We need the driven wheel of a spur gear stage in a robot's elbow. It turns a hollow shaft that bends the wrist.

The pinion has 36 teeth of module 1.5, 20° pressure angle, and runs at 57 mm centres. The shaft's journal is Ø25.01. It has a keyway 2.2 mm deep for a 4 × 4 × 10 key.

Count heights from the face of the ball bearing next to the wheel, on the same shaft. The pinion's teeth lie between 6 and 18 mm, the key's middle is at 10 mm, and a circlip on the shaft has its face at 18 mm. The wheel must sit between circlip and bearing without other fixing. The bearing's inner ring is Ø28.8 outside; its outer ring, Ø29.3 inside, and everything beyond belong to another gear and turn at its speed. That gear's screw heads stand 4 mm towards the wheel, from Ø38 outward.

Torque peaks at about 5 N m, at some 3,000 rpm, with constant reversing, in grease. 400 a year.

The centres settle the teeth: 2 × 57 / 1.5 = 76, less the pinion's 36, leaves 40. That makes the wheel Ø63 over its tips.

Strength is no problem. 5 N m at 30 mm radius is 167 N on a 12 mm face. What counts is wear, since every reversal would show growing play at the tool. So the wheel is 16MnCr5: turned, broached, hobbed, case-hardened, then ground in the bore to Ø25.04, which slides on the journal with 0.03 mm of clearance.

The teeth span 6 to 18 mm, in line with the pinion. One end face rests on the circlip. On the other side a Ø34 hub, inside the screw heads, reaches the bearing. Over its last millimetre it tapers to Ø28.6, so that it touches only the inner ring. Its gap to what turns with the neighbouring gear is 0.14 mm at the bearing's outer ring and widens to 1 mm at Ø34.

The 4 mm keyway runs the whole length, which lets one broach stroke cut it.

CAD program (CadQuery, mm):

```python
"""J5 gear: the driven wheel. z runs along the shaft from the circlip, at z = 231, to the bearing's face, at z = 249; the brief's heights count back from that face."""

import math
import cadquery as cq

FIT = 0.04  # added to the nominal 25 mm of the bore, so that it slides on the journal
LEAD = 0.5  # lead-in chamfers
BACKLASH = 0.05  # off each gear's teeth, in modules

WRIST_MODULE = 1.5
GEAR_FACE = 12
TEETH = 40
START, END = 231, 249
TUBE_BEARING = (25, 37, 7)
TUBE_KEY = (4, 2.2, 10)


def involute_half_angle(module, teeth, radius):
    """Half of a tooth's thickness at this radius, as an angle in radians; 20 degrees pressure angle."""
    pitch_r, pressure = module * teeth / 2, math.radians(20)
    roll = math.acos(min(pitch_r * math.cos(pressure) / radius, 1))
    return (math.pi / 2 - BACKLASH) / teeth + math.tan(pressure) - pressure - math.tan(roll) + roll


def toothed(module, teeth, start, end):
    """A toothed bar between two heights; a tooth is centred on x."""
    pitch_r = module * teeth / 2
    root, tip = pitch_r - 1.25 * module, pitch_r + module
    flank = [(root + module * rise, involute_half_angle(module, teeth, root + module * rise) + module * flare / root)
             for rise, flare in ((0, 0.3), (0.08, 0.12), (0.25, 0.03), (0.55, 0), (1, 0), (1.6, 0), (2.25, 0))]

    def at(radius, angle):
        return (radius * math.cos(angle), radius * math.sin(angle))

    outline = cq.Workplane("XY", origin=(0, 0, start))
    for k in range(teeth):
        middle = k * math.tau / teeth
        rising = [at(r, middle - a) for r, a in flank]
        falling = [at(r, middle + a) for r, a in flank[::-1]]
        outline = outline.lineTo(*rising[0]) if k else outline.moveTo(*rising[0])
        outline = (
            outline.spline(rising[1:], includeCurrent=True)
            .threePointArc(at(tip + 0.2, middle), falling[0])
            .spline(falling[1:], includeCurrent=True)
        )
    return outline.close().extrude(end - start)


bore = (TUBE_BEARING[0] + FIT) / 2
tip = WRIST_MODULE * (TEETH / 2 + 1)
shoulder = START + GEAR_FACE
key_reach = TUBE_BEARING[0] / 2 + TUBE_KEY[0] - TUBE_KEY[1] + 0.3  # from the axis

# the blank, with its square outer corners chamfered
blank = (
    cq.Workplane("XZ")
    .polyline([
        (bore, START + LEAD),
        (bore + LEAD, START),
        (tip - LEAD, START),
        (tip, START + LEAD),
        (tip, shoulder - LEAD),
        (tip - LEAD, shoulder),
        (17, shoulder),
        (17, END - 1),
        (14.3, END),
        (bore + LEAD, END),
        (bore, END - LEAD),
    ])
    .close()
    .revolve(360, (0, 0), (0, 1))
)

keyway = cq.Workplane("XY").box(key_reach, TUBE_KEY[0], 1000, centered=(False, True, True))

result = blank.intersect(toothed(WRIST_MODULE, TEETH, START - 1, END + 1)).cut(keyway)
```
